This shaft joins a frameless motor to the wave generator of a strain wave gear in a robot joint. 300 are needed a year.

Distances run rearward from face A, on which the wave generator sits:

- Wave generator: bore 22, centred within 4 mm in front of A; four M4 × 25 screws on a 29 circle pass through its 17 mm.
- Ball bearing 35 × 47 × 7 from 9 to 16. A seal lip runs on 35 mm from 17 to 21, with gear grease in front of it.
- Rotor, bore 33, bonded from 27 to 47.
- Ball bearing 30 × 42 × 7 from 57 to 64.
- Brake disc and encoder ring from 64 to 82, bore 29, with a flat 13.9 from the axis.
- Inside: a cable tube 17 across, turning slowly, in a 17 × 23 × 4 bearing from 78 to 82.
- Another ring turns from 82.8 onward.

Speed is 3,200 rpm, torque up to 5.4 Nm.

Torque is no problem: at the tail, 29 outside and 23 inside, 5.4 Nm gives about 2 MPa. The seal decides the steel. Its lip runs at π × 0.035 × 3,200 / 60 = 5.9 m/s, so I take 42CrMo4, whose track can be induction hardened.

The shaft is turned and drilled through. Nose and journals keep grinding stock, because bearings and wave generator need close fits.

Diameters fall from 38 at the front shoulder through 35, 33 and 30 to 29, so both bearings, rotor, brake disc and ring all slide on from the tail. The 38 shoulder also gives the four M4 threads their metal.

The seal comes on from the tail too, over a thin sleeve pushed up against the edge at 27, 33 inside and tapering from 34 to 35.1 outside. Without it the free lip, about 34.2, would catch on that edge, whose 0.3 chamfer only goes down to 34.4. A longer lead on the shaft itself, down to 34, would cost the rotor its stop: the rotor's bore opens to 33.8 at its end, which would leave 0.1 mm of shoulder. The sleeve comes off again before the rotor goes on.

The bore is 18, which leaves 0.5 mm round the cable tube. It opens to 23 at the tail for the tube's bearing, with a short relief in front. One shallow flat drives both brake disc and encoder ring. The shaft ends at 82, clear of the ring behind it.

The part in build123d (millimetres):

```python
"""Motor shaft large. z runs rearward, and face A is at z = 81. Hollow; the wave generator's cam is screwed to its nose. A flat on its tail drives the brake disc and the encoder ring. The track of its seal is induction hardened; the seal is fitted from the tail, over a tapered sleeve."""

import math
from dataclasses import dataclass
from typing import NamedTuple
from build123d import *

PITCH = {2.5: 0.45, 3: 0.5, 4: 0.7, 5: 0.8, 6: 1, 8: 1.25, 10: 1.5, 16: 2, 20: 1.5}
LEAD_IN = 0.4
BOND = 0.06
CENTRING = 0.01  # least play of the nose in the wave generator's bore (H6/g5)
JOURNAL = 0.007


@dataclass(eq=False)
class Unit:
    """One size of joint unit. z runs from the output face into the unit."""

    size: str
    gear: int
    series: str
    ratio: int
    torque: tuple  # N m: the joint's lasting and peak, the motor's, the brake's
    amps: float
    sensor_d: float
    sensor_t: float
    link: tuple  # screw circles are (diameter, count, thread, screw length)
    link_hole: float
    link_t: float
    hub: tuple
    spokes: tuple  # circle, length, width, radius at the roots
    dowel: tuple  # diameter, length
    gear_d: float
    gear_l: float
    gear_grip: float
    roller_d: float
    roller_l: float
    cup_d: float
    cup_l: float
    pilot_d: float
    teeth_l: float
    mount: tuple
    wave: tuple
    case_d: float
    case_flange: float
    stator_d: float
    rotor_d: float
    stack_l: float
    end_turn: float
    front_bearing: str
    rear_bearing: str
    tube_bearing: str
    tube_stock: float
    brake_d: float
    brake: tuple
    board: str
    shares: str = None  # the size whose motor, sensor and tube it takes

    def __post_init__(self):
        self.front_d, self.front_od, _ = BEARINGS[self.front_bearing]
        self.rear_d, self.rear_od, _ = BEARINGS[self.rear_bearing]
        self.tube_d, self.tube_od, self.tube_w = BEARINGS[self.tube_bearing]
        self.rotor_bore, self.tail_d, self.shaft_bore = self.front_d - 2, self.rear_d - 1, self.tube_d + 1
        self.spigot_d, self.nose_d, self.mouth_d = self.tube_d + 8, self.tube_d + 5, self.tube_d - 2
        self.gear_end = self.sensor_t + self.gear_l
        self.cup_z, self.seat = self.gear_end - self.cup_l, self.gear_end + self.case_flange
        self.web = self.gear_end + 2 * math.ceil(self.wave[2]) + 1
        self.stack = self.web + WEB + 1 + self.end_turn
        self.motor_end = self.stack + self.stack_l + self.end_turn
        self.case_end = self.motor_end + 5
        self.shield = self.case_end + SHIELD
        self.brake_end = self.shield + BRAKE
        self.shaft_end, self.tube_end = self.brake_end + ENCODER / 2, self.brake_end + ENCODER - RING_LIP
        self.board_z = self.shield + STANDOFF
        self.lead_r = self.brake_d / 2 + 3.5
        self.layout = BOARDS[self.board]


class Layout(NamedTuple):
    """A drive board: its outline, the encoder rings under it and its sockets."""

    d: float
    posts: float
    rings: tuple
    heads: tuple  # x of the read heads of the output ring and the motor ring
    bundle: float
    motor: str  # the phase of each pin of J3
    sockets: dict  # J1 bus through the unit, J2 bus to its neighbour, J3 motor, J4 brake, J5 torque sensor, J6 wrist interface and tool, J8 wrist bus


BEARINGS = {"6700": (10, 15, 4), "6701": (12, 18, 4), "6703": (17, 23, 4), "6804": (20, 32, 7), "6805": (25, 37, 7), "6806": (30, 42, 7), "6807": (35, 47, 7)}
WEB = 12
SHIELD = 7
BRAKE = 14
STANDOFF = 25
SHAFT_FLAT = 0.6
SHAFT_NOSE = 4
ENCODER = 8
RING_LIP = 0.6
BOARDS = {
    "large": Layout(90, 80, (34, 48), (14, -21), 5.2, "UUVVWW", {"J1": (33, -4), "J2": (-33, -4), "J3": (0, 26), "J4": (-9, -31), "J5": (10, -27), "J8": (-21.5, -14.5)}),
    "small": Layout(66, 57, (25, 36), (10, -15.7), 4, "UVW", {"J1": (23, -3), "J2": (-23, -3), "J3": (0, 19), "J4": (-7, -21), "J5": (7.5, -21), "J6": (-13, -1)}),
}
LARGE = Unit("large", gear=40, series="full-length high-torque", ratio=160, torque=(390, 600, 3.5, 4.5), amps=16,
             sensor_d=120, sensor_t=14, link=(108, 12, 6, 20), link_hole=94, link_t=11, hub=(50, 8, 8, 25), spokes=(80, 12, 4, 2.7), dowel=(5, 20),
             gear_d=142, gear_l=67, gear_grip=60, roller_d=108, roller_l=18, cup_d=102, cup_l=51, pilot_d=108, teeth_l=17, mount=(132, 12, 5, 80), wave=(29, 4, 4, 25),
             case_d=120, case_flange=11, stator_d=104, rotor_d=62, stack_l=20, end_turn=5, front_bearing="6807", rear_bearing="6806",
             tube_bearing="6703", tube_stock=17.2, brake_d=72, brake=(64, 3, 3, 20), board="large")
HANGING = (Align.CENTER, Align.CENTER, Align.MAX)


class Holes(NamedTuple):
    """A pattern of like holes; the face's z points out of the work."""

    face: Plane
    spots: list
    d: float
    depth: float
    how: str = "drill"  # or "tap", "ream"
    blind: bool = False
    counterbore: tuple = None
    countersink: float = 0
    relief: float = 1  # drilled past the end of a blind reamed hole

    def places(self, rise=0):
        sunk = self.counterbore[1] if self.counterbore else 0
        return [self.face.location * Pos(x, y, rise - sunk) for x, y in self.spots]

    def threads(self):
        return [{"male": False, "d": self.d, "pitch": PITCH[self.d], "from": a.position, "to": b.position}
                for a, b in zip(self.places(), self.places(-self.depth))]


def under(face, spots, z):
    """The face at z of another that looks the other way, and the same spots on it."""
    return Plane(face.offset(z).origin, face.x_dir, -face.z_dir), [(x, -y) for x, y in spots]


def circle(d, count, start=0):
    return [(d / 2 * math.cos(a), d / 2 * math.sin(a)) for a in (math.radians(start + 360 * k / count) for k in range(count))]


def drill(*patterns):
    for holes in patterns:
        top = holes.places(holes.counterbore[1] if holes.counterbore else 0)
        with Locations(*top):
            Cylinder(holes.d / 2, holes.depth, align=HANGING, mode=Mode.SUBTRACT)
            if holes.how == "tap" and holes.blind:
                Cylinder((holes.d - PITCH[holes.d]) / 2, holes.depth + 2 * PITCH[holes.d], align=HANGING, mode=Mode.SUBTRACT)
            if holes.how == "ream" and holes.blind and holes.relief:
                Cylinder(holes.d / 2 - 0.1, holes.depth + holes.relief, align=HANGING, mode=Mode.SUBTRACT)
            if holes.counterbore:
                Cylinder(holes.counterbore[0] / 2, holes.counterbore[1], align=HANGING, mode=Mode.SUBTRACT)
            if holes.countersink:
                Cone(holes.d / 2, holes.countersink / 2, (holes.countersink - holes.d) / 2, align=HANGING, mode=Mode.SUBTRACT)


def stepped(outside, inside=None, lead=LEAD_IN):
    """The section (radius, z) of a turned piece, with its edges chamfered. Both sides are given as z, diameter, z, diameter, ... z."""
    side = lambda row: [(d / 2, z) for k, d in enumerate(row[1::2]) for z in row[2 * k:2 * k + 3:2]]
    points = [Vector(p) for p in side(outside) + side(inside or (outside[0], 0, outside[-1]))[::-1]]
    section = []
    for a, b, c in zip(points[-1:] + points, points, points[1:] + points[:1]):
        size = min(lead, 0.45 * (b - a).length, 0.45 * (c - b).length)
        outer = size and b.X > 0 and (b - a).cross(c - b).Z > 0
        section += [b + (a - b).normalized() * size, b + (c - b).normalized() * size] if outer else [b]
    return [(p.X, p.Y) for p in section]


def turn(section, face=Plane.XY, mode=Mode.ADD):
    """Revolves a section (radius, z) about the z axis of a face."""
    with BuildSketch(Plane(face.origin, face.x_dir, -face.y_dir)) as sketch:
        Polygon(*section, align=None)
    return revolve(sketch.sketch, Axis(face.origin, face.z_dir), mode=mode)


def block(xs, ys, zs, mode=Mode.ADD):
    with Locations((xs[0], ys[0], zs[0])):
        return Box(xs[1] - xs[0], ys[1] - ys[0], zs[1] - zs[0], align=Align.MIN, mode=mode)


def motor_shaft_section(u, stock=0):
    """stock: left on the diameters of the nose and the two journals, for grinding."""
    nose, end, journal = u.gear_end - SHAFT_NOSE, u.shaft_end, JOURNAL + stock
    return stepped((nose, u.nose_d - CENTRING + stock, u.gear_end, u.front_d + 3, u.web, u.front_d + journal, u.stack, u.rotor_bore - BOND,
                    u.case_end, u.rear_d + journal, u.shield - 0.5, u.tail_d - BOND, end), (nose, u.shaft_bore, end - u.tube_w - 1.5, u.tube_od - 1.6, end - u.tube_w, u.tube_od - JOURNAL, end), lead=0.3)


def motor_shaft_holes(u):
    return [Holes(*under(Plane.XY, circle(*u.wave[:2], 45), u.gear_end), u.wave[2], u.wave[3] - u.teeth_l + 1.5, "tap", blind=True)]


u = LARGE

with BuildPart() as shaft:
    turn(motor_shaft_section(u))
    drill(*motor_shaft_holes(u))
    block((u.tail_d / 2 - SHAFT_FLAT, u.tail_d), (-u.tail_d, u.tail_d), (u.shield, u.board_z), Mode.SUBTRACT)

result = shaft.part
```
